This plate is the floor of a quadcopter's body, 600 a year; it clamps four arm roots from above, each pushing 1.3 kN along its arm at 35° from x, and spreads 30 W from two thermal pads, 12 x 64 mm, at (±24.3, 0). From the body's centre, nose toward -y, each root has 3 mm dowels, which reach 1.6 mm into the plate, 0.3 mm of it chamfer, at (±50.45, ±65.14) and (±43.04, ±49.57) and M3 bolts at (±57.0, ±69.7), running on into a post, and at (±60.2, ±51.2) and (±37.3, ±45.6), ending here. Other M3 posts stand at (±60, 0), (±21, -206.5), (±33, -165), (±36, ±87), (±24, 168) and (±24, 201), boards bolt on M3 squares of 30.5 at the centre and 20 at y=135, camera cheeks have 12 x 3 tabs at (±27.5, -200), straps pass at x=±36 from |y|=94 to 158, and the 19 wide camera dips 2 mm into it near y=-185.

The plate has to carry root loads and heat, so I use 2 mm 7075-T6. The dowels bear on 1.6 - 0.3 = 1.3 mm of the plate's thickness. If one dowel takes all 1.3 kN, it presses at 1,300 / (3 x 1.3) = 333 MPa, about two thirds of this alloy's yield but above that of 6061.

The outline, windows and slots are laser-cut. The dowel holes are reamed to 3.02 mm, since a cut edge would let the roots shift. The second dowel of each root gets a milled slot, 3.02 x 4, that points at the first, so errors in their distance cannot bind them.

Bolts that end here get 4.2 mm holes for pressed-in nuts, and so does the central board pattern for standoffs. Screws that pass through get 3.4 mm. The tab slots have 0.4 mm of play.

Windows with 6 mm corners take out weight, and one at the nose lets the camera dip through. Under the thermal pads the plate stays closed, so that heat spreads into it.

CAD program (build123d, mm):

```python
"""Lower deck."""

from math import atan2, cos, degrees, radians, sin
from build123d import *

MOTOR_X, MOTOR_Y = 315, 240
ARM_ANGLE = 35                      # from the x axis
ARM_L = 242
DECK_T = 2
CHEEK_T = 3
PRESS_NUT_HOLE = 4.2
PIN_FIT = 0.02                      # holes for pins are reamed so much under size to grip, or over size to slip
M3_CUT, CUT_PLAY = 3.4, 0.4         # holes and slots in laser-cut plates
CORNERS = [("front left", -1, -1, 93), ("rear right", 1, 1, 15), ("front right", 1, -1, 82), ("rear left", -1, 1, 3)]
CENTRE_W, BAY_W, NOSE_W, TAIL_W = 70, 43, 31, 33    # half widths
NOSE_Y, TAIL_Y = -212, 208
NOSE_HALF = [(9, NOSE_Y + 8, 12), (17, NOSE_Y, 4), (NOSE_W, NOSE_Y, 3), (NOSE_W, -176, 8), (BAY_W, -162, 6), (BAY_W, -95, 8)]
TAIL_HALF = [(BAY_W, 88, 8), (BAY_W, 156, 8), (TAIL_W, 172, 12), (TAIL_W, TAIL_Y, 5)]
DECK_HALF = [(NOSE_W, NOSE_Y, 3), *NOSE_HALF[3:5], (BAY_W, -88, 8), (CENTRE_W, -74, 7), (CENTRE_W, 74, 7), *TAIL_HALF]
STRAP_SLOTS = [(36, 94, 158, 4.5)]
BOW_Y, BOW_W, BOW_RISE, BOW_T = 101, 44, 4, 9
DECK_WINDOWS = [(0, 0, 18, 56), (45, 0, 16, 48), (0, 72, 44, 38), (0, -72, 44, 38), (20, -129, 19, 32), (0, -161, 44, 22), (0, -187, 30, 20),
                (23, 135, 13, 40), (0, 135, 13, 36), (18, 185, 16, 18)]     # x, y, length, width
WINDOW_R = 6
PLAIN_SPACERS = [(60, 0), (21, -206.5), (33, -165), (36, -87), (36, 87), (24, 168), (24, 201)]
STACK_PITCH = 30.5                  # standard 30.5 mm board stack
ROOT_BOLTS = [(-67, 8.5), (-75, -8.5), (-97, 0)]    # the first goes into a spacer
DOWEL_D = 3
ROOT_DOWELS = [(-75, 8.5), (-90, 0)]
DOWEL_SLOT_L = 4                                    # in the plates the second dowel stands in a slot that points at the first
CHEEK_X = 26
TAB_L = 12
TAB_Y = -200
VTX_Y = 135
VTX_PITCH = 20


def rounded(corners):
    """A polygon of (x, y, corner radius)."""
    with BuildSketch() as sketch:
        with BuildLine():
            Polyline([c[:2] for c in corners], close=True)
        make_face()
        for x, y, r in corners:
            if r:
                fillet(sketch.vertices().sort_by_distance((x, y, 0))[0], r)
    return sketch.sketch


def both_sides(half):
    return [*half, *[(-x, *rest) for x, *rest in reversed(half) if x]]


def four_ways(x, y):
    return sorted({(a * x + 0, b * y + 0) for a in (1, -1) for b in (1, -1)})


def square(pitch, y=0):
    return [(u, y + v) for u, v in four_ways(pitch / 2, pitch / 2)]


def arm_frame(corner, z=0):
    """Origin on the pivot, x along the arm."""
    _, sx, sy, _ = corner
    heading = degrees(atan2(sy * sin(radians(ARM_ANGLE)), sx * cos(radians(ARM_ANGLE))))
    return Location((sx * MOTOR_X, sy * MOTOR_Y, z), (0, 0, heading)) * Location((-ARM_L, 0, 0))


def hand(corner):
    return corner[1] * corner[2]


def on_arm(corner, x, y, z=0):
    """A point of the joint's layout, in the product."""
    return tuple(round(v, 4) for v in (arm_frame(corner) * Location((x, hand(corner) * y, z))).position)


ROOT_SPACERS = [on_arm(c, *ROOT_BOLTS[0])[:2] for c in CORNERS]
ROOT_NUTS = [on_arm(c, *b)[:2] for c in CORNERS for b in ROOT_BOLTS[1:]]
DOWEL_HOLES, DOWEL_SLOTS = ([on_arm(c, *d)[:2] for c in CORNERS] for d in ROOT_DOWELS)
FREE_SPACERS = both_sides(PLAIN_SPACERS)


def slots(rows):
    """Lengthwise slots, mirrored to both sides and both ends."""
    with BuildSketch() as sketch:
        for x, y0, y1, w in rows:
            with Locations(four_ways(x, (y0 + y1) / 2)):
                SlotOverall(y1 - y0, w, rotation=90)
    return sketch.sketch


def shared_openings():
    """Strap slots, two bowed slots and the cheeks' tab slots."""
    with BuildSketch() as sketch:
        add(slots(STRAP_SLOTS))
        for end in (1, -1):
            bow = Edge.make_three_point_arc((-BOW_W / 2, end * BOW_Y), (0, end * (BOW_Y + BOW_RISE)), (BOW_W / 2, end * BOW_Y))
            SlotArc(bow, BOW_T)
        with Locations(both_sides([(CHEEK_X + CHEEK_T / 2, TAB_Y)])):
            Rectangle(CHEEK_T + CUT_PLAY, TAB_L + CUT_PLAY)
    return sketch.sketch


def dowel_slots():
    with BuildSketch() as sketch:
        for (x, y), (u, v) in zip(DOWEL_SLOTS, DOWEL_HOLES):
            with Locations((x, y)):
                SlotOverall(DOWEL_SLOT_L, DOWEL_D + PIN_FIT, rotation=degrees(atan2(v - y, u - x)))
    return sketch.sketch


with BuildPart() as part:
    with BuildSketch():
        add(rounded(both_sides(DECK_HALF)))
        add(shared_openings(), mode=Mode.SUBTRACT)
        add(dowel_slots(), mode=Mode.SUBTRACT)
        for x, y, length, width in DECK_WINDOWS:
            with Locations(both_sides([(x, y)])):
                RectangleRounded(length, width, WINDOW_R, mode=Mode.SUBTRACT)
    extrude(amount=DECK_T)
    for places, d in ((FREE_SPACERS + ROOT_SPACERS + square(VTX_PITCH, VTX_Y), M3_CUT), (ROOT_NUTS + square(STACK_PITCH), PRESS_NUT_HOLE),
                      (DOWEL_HOLES, DOWEL_D + PIN_FIT)):
        with Locations(places):
            Hole(d / 2)

result = part.part
```
